Four identical pins end the travel of a robot's elbow, 1,200 a year; each stands on the inner face of an aluminium plate 6.35 mm thick, which can be bored to suit but must stay closed on its painted outside. A second plate, also 6.35 mm thick, turns past at a distance of 1.5 mm and has a slot 10.6 mm wide with a urethane plug at its end, which runs against the pin with up to 800 N. Two of the four instead carry a urethane sleeve with a 9.8 mm bore, 7 mm long. The pin must not reach past the second plate's far face, 7.85 mm from the first.

The hard part of this job is the seat, not the pin: a short spigot in soft plate must resist being levered out. The load acts about 4.5 mm above the plate. On a 10 mm nose that bends with 800 × 4.5 = 3,600 N mm, only 37 MPa, so plain C45 turned from bar is ample.

The seat can be just 5.2 mm deep if the outside is to stay closed. I therefore widen the spigot to 16 mm. Over the 4.4 mm that really grips, the peak pressure on the aluminium is about 120 MPa; a straight 10 mm pin would bring it to about 190.

The spigot is turned to 16.04 mm for a press fit. The nose is 7.5 mm long: it carries the whole sleeve, engages 6 mm of the moving plate and stops short of its far face. Both ends have a 0.4 mm lead-in.

A 2 mm hole, drilled right through along the axis, vents the seat. Without it, the blind seat shuts in about 0.9 cm³ of air, which the last 4.4 mm of pressing squeeze into some 4 mm³ round the lead-in. What does not leak out can then bulge the 1.15 mm floor under the paint or push the pin back out. The hole takes under 0.2% off the nose's section modulus, so the 37 MPa stand.

The model, in build123d:

```python
"""Elbow stop pin. z = 0 is the inner face of the plate that holds it; the spigot points up into the plate, the nose down."""

import math
from build123d import *

LEAD = 0.4
CAP_PRESS = 0.04
ELBOW_PAD = (10, 24, 7)
ELBOW_STOP_SEAT = (16, 5.2)
ELBOW_STOP_L = 7.5
ELBOW_STOP_VENT = 2  # a hole right through, which lets the air out of the blind seat


def chamfered(points):
    """The corners of a half section; a third number breaks that corner by so much."""
    out = []
    for before, corner, after in zip(points[-1:] + points[:-1], points, points[1:] + points[:1]):
        if len(corner) == 2:
            out.append(corner)
            continue
        for other in (before, after):
            f = corner[2] / math.dist(corner[:2], other[:2])
            out.append((corner[0] + f * (other[0] - corner[0]), corner[1] + f * (other[1] - corner[1])))
    return out


def half_section(points):
    with BuildSketch(Plane.XZ) as sketch:
        with BuildLine():
            Polyline(*chamfered(points), close=True)
        make_face()
    return sketch.sketch


ELBOW_STOP_PIN = [(ELBOW_STOP_VENT / 2, -ELBOW_STOP_L), (ELBOW_PAD[0] / 2, -ELBOW_STOP_L, LEAD), (ELBOW_PAD[0] / 2, 0), ((ELBOW_STOP_SEAT[0] + CAP_PRESS) / 2, 0), ((ELBOW_STOP_SEAT[0] + CAP_PRESS) / 2, ELBOW_STOP_SEAT[1], LEAD), (ELBOW_STOP_VENT / 2, ELBOW_STOP_SEAT[1])]

with BuildPart() as part:
    revolve(half_section(ELBOW_STOP_PIN), Axis.Z)

result = part.part
```
